- Closes the lower end of a hand grip and carries attachments of up to 0.3 kg.
- Datum: grip axis, at the grip's end face.
- Grip: tube Ø22.2, filled by a metal plug with a Ø7.96 spigot 1.5 mm long and two M3 threads at x = ±6.5.
- An M6 feed-through for the attachment's lead stands beside the grip at x = -21; its hexagon is 9.5 mm across flats and needs a flat face.
- Attachments are secured by one M4 screw from the side, 40° clockwise from +x, seen from the grip.
- The hand may push the grip with 30 N; knocks against the bench are likely.
- Dry rooms; 100 a year.

The M4 screw from the side sets the thickness: at 8 mm there are 2 mm of metal above and below its thread. I mill the plate from 6061 aluminium, which takes that thread and knocks against the bench better than nylon would.

A shallow 8 mm recess fits over the plug's spigot and centres the plate, and two M3 screws from below hold it. Their heads stand proud, so an attachment needs room for them.

The outline is a disc of 17 mm radius drawn out into a narrow tail for the feed-through. At x = -21 the hexagon clears the grip tube by about 4 mm, and the tail keeps 4 mm of metal beyond the M6 hole. The disc's centre lies 2 mm off the grip axis, away from the tail.

The model, in build123d:

```python
"""End plate. The origin lies on the grip axis, 225 mm above the grip's end face; z points up the grip."""

import math
from functools import cache
from build123d import *

GRIP_Z = (-50, -73, -225, -233)  # collar, tube, end plate
X, Y, Z = Vector(1, 0, 0), Vector(0, 1, 0), Vector(0, 0, 1)
CUT, FROM_MIN = Mode.SUBTRACT, (Align.CENTER, Align.CENTER, Align.MIN)
PITCHES = {2: 0.4, 2.5: 0.45, 3: 0.5, 4: 0.7, 5: 0.8, 6: 1, 8: 1.25, 12: 1}  # ISO coarse, except M12 x 1
CLEAR = {2: 2.4, 2.5: 2.9, 3: 3.4, 4: 4.5, 5: 5.5, 6: 6.6}


def polar(r, angle, *more):
    return (r * math.cos(math.radians(angle)), r * math.sin(math.radians(angle)), *more)


def facing(spot, way, x_dir=None):
    """A place at spot whose z points along way."""
    return Location(Plane(origin=spot, z_dir=way, x_dir=x_dir))


def round_about(*discs):
    """The outline that a band takes round discs (x, y, r), given anticlockwise."""
    pairs = list(zip(discs, discs[1:] + discs[:1]))
    normals = [math.atan2(b[1] - a[1], b[0] - a[0]) - math.acos((a[2] - b[2]) / math.dist(a[:2], b[:2])) for a, b in pairs]
    on = lambda disc, t: (disc[0] + disc[2] * math.cos(t), disc[1] + disc[2] * math.sin(t))
    with BuildSketch() as outline:
        with BuildLine():
            for (a, b), t, after in zip(pairs, normals, normals[1:] + normals[:1]):
                Line(on(a, t), on(b, t))
                ThreePointArc(on(b, t), on(b, t + (after - t) % math.tau / 2), on(b, after))
        make_face()
    return outline.sketch


def slab(outline, way, a, b, mode=Mode.ADD):
    """Extrudes an outline along X (it is drawn in y, z), Y (x, z) or Z (x, y), from a to b."""
    plane = Plane.YZ if way == X else Plane.XZ if way == Y else Plane.XY
    extrude(Pos(way * a) * plane.location * outline, amount=abs(b - a), dir=way if b > a else -way, mode=mode)


def post(spots, way, d, height, mode=Mode.ADD):
    with Locations(*[facing(s, way) for s in spots]):
        Cylinder(d / 2, height, align=FROM_MIN, mode=mode)


def hole(spots, way, d, depth, lead=0):
    """Holes whose mouths lie at spots, on a face that looks along way; lead is the mouth's chamfer."""
    post(spots, -way, d, depth, CUT)
    if lead:
        with Locations(*[facing(s, -way) for s in spots]):
            Cone(d / 2 + lead, d / 2, lead, align=FROM_MIN, mode=CUT)


def tapped(spots, way, m, depth):
    """Blind threads, with the tap drill three pitches deeper."""
    hole(spots, way, m, depth)
    hole(spots, way, m - PITCHES[m], depth + 3 * PITCHES[m])


PLATE_SCREWS, TOOL_SOCKET = [(x, 0, GRIP_Z[3]) for x in (-6.5, 6.5)], (-21, 0, GRIP_Z[2])
PLATE_HOLE_WAY = Vector(polar(1, -40))


@cache
def make_end_plate():
    top, bottom = GRIP_Z[2:]
    with BuildPart() as plate:
        slab(Pos(2, 0) * round_about((0, 0, 17), (-26, 3, 4), (-26, -3, 4)), Z, bottom, top)
        hole([(0, 0, top)], Z, 8, 2)
        hole(PLATE_SCREWS, -Z, CLEAR[3], top - bottom)
        hole([TOOL_SOCKET], Z, 6, top - bottom)
        tapped([X * 2 + PLATE_HOLE_WAY * 17 + Z * (top + bottom) / 2], PLATE_HOLE_WAY, 4, 5)  # takes an attachment's set screw
    return plate.part


result = make_end_plate()
```
